Lower case half of a heated and cooled bench mixer. Origin on the bench at mid-width; x right, y rearward, z up; mm.
- Upper half: seam from z 60 at y −151 to z 125.5 at y 147, 211 wide; screwed from below at z 116, (±72, −80), (±52, 116).
- Floor plate, top at z 11: screws (±76, −63), (±76, 106); feet (±73, −100), (±73, 122).
- Drive, carried by that plate through the floor: 16 mm legs (±57, −6.5), (±24, 115); 95 mm rotor (0, 10.5); pulley, 53 mm over its belt, (−45, 78.5).
- Drain fitting (−76, 40).
- Rear: 80 mm fan, z 83, holes 71.5 apart; at x 76, snap-in inlet 27 × 31, z 45, and switch 19 × 12.7, z 88, for panels up to 2 thick.
- Supply: M4 at (85.5, −41), (85.5, 49), z 20.
- Board: screws 112 × 62 apart about (0, −81), z 22.
- Side air inlets, 4,000 mm² or more.
- Flame-rated; 1,500 yearly.

Mains parts inside call for a flame-rated plastic, and 1,500 a year with this many seats justifies an injection mould in PC-ABS V0.

- The wall is 3 mm, and thinner in the sunk vent panels. It is also sunk by 1.2 mm round the inlet and switch, because their barbs grip 2 mm at most.
- The four screw towers are cored from below to a wall of about 2.3 mm. This avoids sink marks and lets the screws reach z 116.
- One joined floor opening takes the drive. Its 8.5 mm corners locate the legs, and it leaves 3.5 mm round the rotor and 2.5 mm round the belt on its pulley.
- Each side has 28 slots of 3.5 × 23.5 mm; both sides together give about 4,500 mm². They are narrow enough to keep fingers out, and side cores form them.
- A lip 1.6 mm high along the seam locates the upper half.
- Bosses and towers taper by 1° so that they leave the mould.

CAD program (build123d, mm):

```python
"""Lower shell."""

from build123d import *

WALL = 3
LIP = 1.6
REBATE = 1.7
LIP_PLAY = 0.2
SOLE_Z = 11
FLOOR = SOLE_Z + WALL
SEAM_Z = 125.5
WAIST_Z = 17.5
SOLE = (-115, SOLE_Z), (97, -99, SOLE_Z), (97, -46, SOLE_Z), 137.5, 16, 5
HEEL = (-120, SOLE_Z), (103, -101, SOLE_Z), (103, -46, SOLE_Z), 143.5, 20, 10
WAIST = (-124, WAIST_Z), (103.5, -104, WAIST_Z), (103.5, -46, WAIST_Z), 144, 20, 10
SEAM = (-151, 60), (104.5, -119, 69.5), (105.5, -47, SEAM_Z), 147, 29, 10
KNEE, BOW = 11, 0.12
SIDE = Plane((WAIST[2][0], 0, WAIST_Z), (0, 1, 0), (SEAM_Z - WAIST_Z, 0, WAIST[2][0] - SEAM[2][0]))
REAR = Plane((0, WAIST[3], WAIST_Z), (-1, 0, 0), (0, SEAM_Z - WAIST_Z, WAIST[3] - SEAM[3]))
VENT, VENT_PITCH, VENTS, VENT_Y, VENT_Z, VENT_ROWS = (3.5, 23.5), 7, 14, 41, 88.5, 26.5
VENT_PANEL, VENT_SINK = (110, 54), 1.5
FAN = 80
FAN_Z = 83
FAN_PITCH = 71.5
MAINS_X, INLET, INLET_Z, SWITCH, SWITCH_Z = 76, (27, 31), 45, (19, 12.7), 88
LAND = 1.2
PAD_Z, BOARD_Z = FLOOR + 6, FLOOR + 8


def pairs(*places):
    """Each place and its mirror image."""
    return [(side * x, *rest) for x, *rest in places for side in (-1, 1)]


FEET = pairs((73, -100), (73, 122))
FLOOR_SCREWS = pairs((76, -63), (76, 106))
TOWERS, TOWER_TOP = pairs((72, -80), (52, 116)), 116  # where the shells are screwed together
STACK_Y = 35
DRAIN_OUT = (-76, 40)
THROW, CRANKS = 1.5, [(-45, 45), (0, -23), (45, 45)]  # crank pins, from the middle of the stack; the belt drives the first
SHAFTS = [(x, STACK_Y + y - THROW) for x, y in CRANKS]
BAYS = [((131, 110), 8.5, (0, 40)), ((65, 65), 8.5, (0, 91)), (58, 0, SHAFTS[0]), (102, 0, SHAFTS[1])]  # the floor's opening; its corners locate the legs
SUPPLY_AT = (85.5, 4)
SUPPLY_HOLES = [(0, -45), (0, 45)]
BOARD_Y = -81
BOARD_HOLES = pairs((56, -31), (56, 31))
CUPS = [(SUPPLY_AT[0] + x, SUPPLY_AT[1] + y) for x, y in SUPPLY_HOLES]
UP = (Align.CENTER, Align.CENTER, Align.MIN)


def prism(size, radius, z, height, taper=0, at=((0, 0),), mode=Mode.ADD):
    """A rounded rectangle, or a circle of that diameter, extruded from z at each place; with taper it narrows on its way."""
    with BuildPart() as one:
        with BuildSketch():
            RectangleRounded(*size[:2], radius) if radius else Circle(size / 2)
        extrude(amount=abs(height))
        if taper:
            draft(one.faces().filter_by(Axis.Z, reverse=True), Plane.XY, taper)
    add([Pos(x, y, z) * Rot(X=180 * (height < 0)) * one.part for x, y in at], mode=mode)


def grown(size, by):
    return size[0] + 2 * by, size[1] + 2 * by


def ring(row, inset=0, lift=0, tuck=0):
    """The control points of one outline of the case, span by span, moved inward and upward; the nose goes further in by tuck."""
    nose, cheek, knee, tail, nose_r, tail_r = row
    cheek, knee = (Vector(p) + (-inset, 0, lift) for p in (cheek, knee))
    nose = Vector(0, *nose) + (0, 0, lift)
    nose += Vector(0, cheek.Y - nose.Y, cheek.Z - nose.Z).normalized() * (inset + tuck)
    back, rise = Vector(0, cheek.Y - nose.Y, cheek.Z - nose.Z), (knee - cheek).normalized()
    nose_r, tail_r, corner = nose_r - inset, tail_r - inset, Vector(knee.X, tail - inset, knee.Z)
    bend = nose + back * BOW + (cheek.X - nose_r, 0, 0)
    brow = nose + (bend.X / 2, 0, 0)
    side, rear = corner - (0, tail_r, 0), corner - (tail_r, 0, 0)
    right = [[nose, brow, bend], [bend, bend + (bend - brow).normalized() * nose_r * 0.6, cheek - rise * back.length * 0.5, cheek],
             [cheek, knee - rise * KNEE], [knee - rise * KNEE, knee, knee + (0, KNEE, 0)], [knee + (0, KNEE, 0), side],
             [side, side + (corner - side) * 0.55, rear + (corner - rear) * 0.55, rear]]
    left = [[Vector(-p.X, p.Y, p.Z) for p in span[::-1]] for span in right[::-1]]
    return [*right, [rear, left[0][0]], *left]


def patch(net):
    """The surface over a net of control points."""
    corners = [*net[0], *net[-1][::-1]]
    if len(net) == 2 and len(corners) == 4 and abs((corners[1] - corners[0]).cross(corners[2] - corners[0]).dot(corners[3] - corners[0])) < 1e-6:
        return Face(Wire.make_polygon(corners))
    return Face.make_bezier_surface(list(net))


def cap(spans):
    """Closes an outline: one flat face, or slope, knee and top."""
    flat = lambda some: Face(Wire([Edge.make_bezier(*s) if len(s) > 2 else Edge.make_line(*s) for s in some]))
    if abs(spans[0][0].Z - spans[6][0].Z) < 1e-6:
        return [flat(spans)]
    return [flat([*spans[:3], [spans[3][0], spans[9][-1]], *spans[10:]]), patch([spans[3], spans[9][::-1]]), flat([*spans[4:9], [spans[9][0], spans[3][-1]]])]


def skin(*bands):
    """A solid lofted band by band. A band of two outlines is ruled; one of three is blended toward the middle one."""
    return Solid(Shell([*cap(bands[0][0]), *(patch(net) for band in bands for net in zip(*band)), *cap(bands[-1][-1])]))


def ruled(*rings):
    return list(zip(rings, rings[1:]))


def tub(depth, lift=0):
    """The lower shell's bands from the sole to the seam, so deep in its wall."""
    waist = ring(WAIST, depth)
    return [(ring(SOLE, 0, depth), ring(HEEL, depth, depth), waist), (waist, ring(SEAM, depth, lift))]


def backward(bands):
    return [band[::-1] for band in bands[::-1]]


def on_rear(x, z):
    return REAR.location * Pos(-x, z - WAIST_Z)


def vent_cutter():
    """The sunk panel of the right side, deepest at its rear end, and its two rows of slots."""
    middle = SIDE.from_local_coords((VENT_Y, VENT_Z - WAIST_Z, 0))
    with BuildPart() as cutter:
        with BuildSketch(Plane(middle, (0, 1, 0), (1, 0, 0))) as panel:
            with Locations((3, 0)):
                Rectangle(*VENT_PANEL)
            fillet(panel.vertices().group_by(Axis.X)[-1], 8)
        extrude(amount=2 * WALL, both=True)
        split(bisect_by=Plane(SIDE.location * Pos(VENT_Y, 0, -VENT_SINK * 0.6) * Rot(Y=0.6)))
        with BuildSketch(Plane(middle, (0, 1, 0), (1, 0, 0))):
            with GridLocations(VENT_PITCH, VENT_ROWS, VENTS, 2):
                RectangleRounded(*VENT, 1.2)
        extrude(amount=2 * WALL, both=True)
    return cutter.part


tongue = REBATE + LIP_PLAY
rim = ruled(ring(SEAM), ring(SEAM, tongue), ring(SEAM, tongue, LIP), ring(SEAM, WALL, LIP), ring(SEAM, WALL))
bosses = [(x, BOARD_Y + y) for x, y in BOARD_HOLES]
with BuildPart() as inside:  # seats of the supply, bosses and towers
    prism(17, 0, FLOOR - 1, PAD_Z - FLOOR + 1, 2, CUPS)
    prism(7, 0, FLOOR - 1, BOARD_Z - FLOOR + 1, 1, bosses)
    prism(8, 0, FLOOR - 1, 11, 1, FEET + FLOOR_SCREWS)
    prism(16, 0, FLOOR - 1, TOWER_TOP - FLOOR + 1, 1, TOWERS)
with BuildPart() as cored:
    prism(12, 0, SOLE_Z, PAD_Z - FLOOR, 2, CUPS)
    prism(4.5, 0, SOLE_Z, PAD_Z, at=CUPS)
    prism(2.3, 0, BOARD_Z, -8.5, at=bosses)
    prism(2.8, 0, SOLE_Z, 10.8, at=FEET + FLOOR_SCREWS)
    for size, radius, at in (*BAYS, (11, 0, DRAIN_OUT)):
        prism(size, radius, FLOOR, -WALL, 1, [at])
    prism(11.5, 0, SOLE_Z, TOWER_TOP - FLOOR, 1, TOWERS)
    prism(3.9, 0, TOWER_TOP, -2 * WALL, at=TOWERS)
with BuildPart() as ports:  # fan grille, inlet and switch
    with BuildSketch(Plane.XZ.offset(-WAIST[3])):
        for x in range(-4, 5):
            reach = ((FAN / 2 - 1) ** 2 - (x * 8) ** 2) ** 0.5 - 2
            with Locations(*[(x * 8, FAN_Z + side * (reach / 2 + 1.5)) for side in (-1, 1)]):
                Rectangle(5, reach)
        with Locations((0, FAN_Z)), GridLocations(FAN_PITCH, FAN_PITCH, 2, 2):
            Circle(2.25)
        for size, z in ((INLET, INLET_Z), (SWITCH, SWITCH_Z)):
            with Locations((MAINS_X, z)):
                Rectangle(*grown(size, 0.15))
    extrude(amount=2 * WALL, both=True)
    for size, z in ((INLET, INLET_Z), (SWITCH, SWITCH_Z)):
        with Locations(on_rear(MAINS_X, z) * Pos(0, 0, -LAND)):
            Box(*grown(size, 1.8), WALL, align=UP)
vent = vent_cutter()
with BuildPart() as shell:
    add(skin(*tub(0), *rim, *backward(tub(WALL))))
    add(inside.part, clean=False)
    add([cored.part, ports.part, vent, vent.mirror(Plane.YZ)], clean=False, mode=Mode.SUBTRACT)

result = shell.part
```
